The volume dial of a hand pipette sits behind an opening in the side of the ABS handle. This part closes the opening and lets the user read three rows of digits.
- Distances run outward from the handle's inner wall face. The opening is 21.4 mm high. It is 6.6 mm wide at that face, widens evenly to 7.4 mm at 0.8 mm, runs straight to 1.2 mm, then flares.
- The number rings are 17.3 mm across and turn on an upright axis 10.2 mm behind the face. Digits should look a little larger than they are.
- The rings slide up past the opening at assembly, so nothing may stand more than 0.1 mm inside the face.
- Along the middle, the grip's surface is at least 2 mm out. The hand must not rub the part, and a finger must not push it in.
- It is wiped with 70% ethanol, which must stay out of the dial, and used at 15 to 40 °C.
- 20,000 a year.

The user looks through this part, so it is moulded in clear polycarbonate from a polished tool.

Its sides are a wedge, 6.52 mm wide inside and 7.32 mm at 0.8 mm out, to match the opening. That leaves 0.04 mm a side for adhesive. The opening narrows 0.5 mm per mm on each side, so a finger can push the window in by only 0.04/0.5 = 0.08 mm before it wedges. It is bonded all round, which keeps ethanol out of the dial.

The inner face is flat and flush with the wall, clear of the rings as they slide past. The outer face bulges 0.3 mm across the width, a radius of 22.5 mm. In polycarbonate that is a lens of 22.5/0.585 = 38 mm focal length. The digits lie optically 2.6 mm behind it and look 1/(1 - 2.6/38) = 1.07 times as wide.

At its middle the window is 1.6 mm thick, which keeps it at least 0.4 mm below the grip's surface.

The model, in OpenSCAD:

```openscad
// Window. A weak cylinder lens; its wedge sides seat in the handle and are bonded all round with light-cured acrylic.

$fn = 96;

WINDOW_W = 7.4;
WINDOW_H = 21.4;
PANE_T = 0.8;

half = WINDOW_W / 2 - 0.04;
end = WINDOW_H / 2 - 0.05;

edge_z = PANE_T + 0.5;
sagitta = 0.3;
lens_r = (half * half + sagitta * sagitta) / (2 * sagitta);
lens_a = asin(half / lens_r);

module profile() {
    polygon(concat(
        [[-half, PANE_T], [0.4 - half, 0], [half - 0.4, 0], [half, PANE_T]],
        [for (i = [0:$fn])
            let (a = lens_a * (1 - 2 * i / $fn))
            [lens_r * sin(a), edge_z + sagitta - lens_r * (1 - cos(a))]]
    ));
}

rotate([90, 0, 0])
    linear_extrude(height = 2 * end, center = true)
        profile();
```
